Air enters an inflatable arm through a fitting in the wall of its first link, a cone of sailcloth 0.5 mm thick that bears 150 N/mm. The hole for the fitting weakens the wall, and people will tug on the hose. Design the reinforcement inside the cone.

Distances are from the panel on which the arm is mounted:
- The cone's outside radius falls from 85 mm at 3.5 mm to 63.5 mm at 187 mm.
- The fitting's centre is at 46 mm. It needs a 22.5 mm hole, and is clamped between two washers of 34 mm diameter, one on each side of the cloth.
- Another piece's seam allowance covers the inside up to 15.5 mm.
- A seam strip inside the cone begins 61° round from the fitting, on one side.
- Pressure is 3.5 bar.
- Sewn seams here are 10 mm wide.

Five are needed a year.

The cone's radius at the fitting is 80 mm, so its wall carries 0.35 × 80 = 28 N/mm. A 22.5 mm hole interrupts 22.5 × 28 = 630 N, which has to pass round it. A second layer of the same 0.5 mm sailcloth shares that load and gives the washers two layers to grip.

The patch runs from 19 to 73 mm. It starts 3.5 mm clear of the neighbouring allowance, and has the hole midway along its length. That leaves 10 mm beyond the washers at each end, enough for the seam. Round the cone it spans 72°, about 100 mm, because the interrupted load runs that way and needs length to spread. It stops 27° from the fitting on the seam strip's side, well short of the strip.

It is cut on the laser together with its hole and rolled to the cone, so it lies flat against the wall.

The model, in CadQuery:

```python
"""Feed patch."""

import cadquery as cq

ROOT_LENGTH = 295
CLOTH = 0.5  # links: coated polyester sailcloth of 150 N/mm, of which the root's hoop takes 30; stitches and chance wrinkles are left off
LAP = 10
PUNCH_START, PUNCH_REACH = 2, 9  # before and past the inside of a wall
ROOT_CHISEL_RADIUS, ROOT_CHISEL_LENGTH = 63, 118
RING_T = 3.04
DISC_X = RING_T + CLOTH
ROOT_SLEEVE = (DISC_X, 85, ROOT_LENGTH - ROOT_CHISEL_LENGTH + LAP, ROOT_CHISEL_RADIUS + CLOTH)
FEED_PATCH, FEED_PATCH_AT, FEED_PATCH_SPAN = (19, 73), 5, 72  # doubles the root's sleeve round the feed
FEED = (46, 14)  # where the hose enters the root
SADDLE_BORE = 22.5


def radius_at(rows, x):
    x0, r0, x1, r1 = rows
    return r0 + (r1 - r0) * (x - x0) / (x1 - x0)


def layer(rows, start, end, lift):
    """The rows of a panel that lies on a sleeve, or with a negative lift inside it."""
    return (start, radius_at(rows, start) + lift, end, radius_at(rows, end) + lift)


rows = layer(ROOT_SLEEVE, *FEED_PATCH, -CLOTH)
x0, r0, x1, r1 = rows

strip = (
    cq.Workplane("XY")
    .polyline([(x0, r0 - CLOTH), (x1, r1 - CLOTH), (x1, r1), (x0, r0)])
    .close()
    .revolve(FEED_PATCH_SPAN, (0, 0, 0), (1, 0, 0))
    .rotate((0, 0, 0), (1, 0, 0), FEED_PATCH_AT - FEED_PATCH_SPAN / 2)
)

# The hole for the feed is square to the cloth
x, angle = FEED
cloth_plane = cq.Plane(
    origin=(x, radius_at(rows, x) - 1, 0),
    xDir=(x1 - x0, r1 - r0, 0),
    normal=(r0 - r1, x1 - x0, 0),
)
punch = (
    cq.Workplane(cloth_plane)
    .workplane(offset=-PUNCH_START)
    .circle(SADDLE_BORE / 2)
    .extrude(PUNCH_START + PUNCH_REACH)
    .rotate((0, 0, 0), (1, 0, 0), angle)
)

result = strip.cut(punch)
```
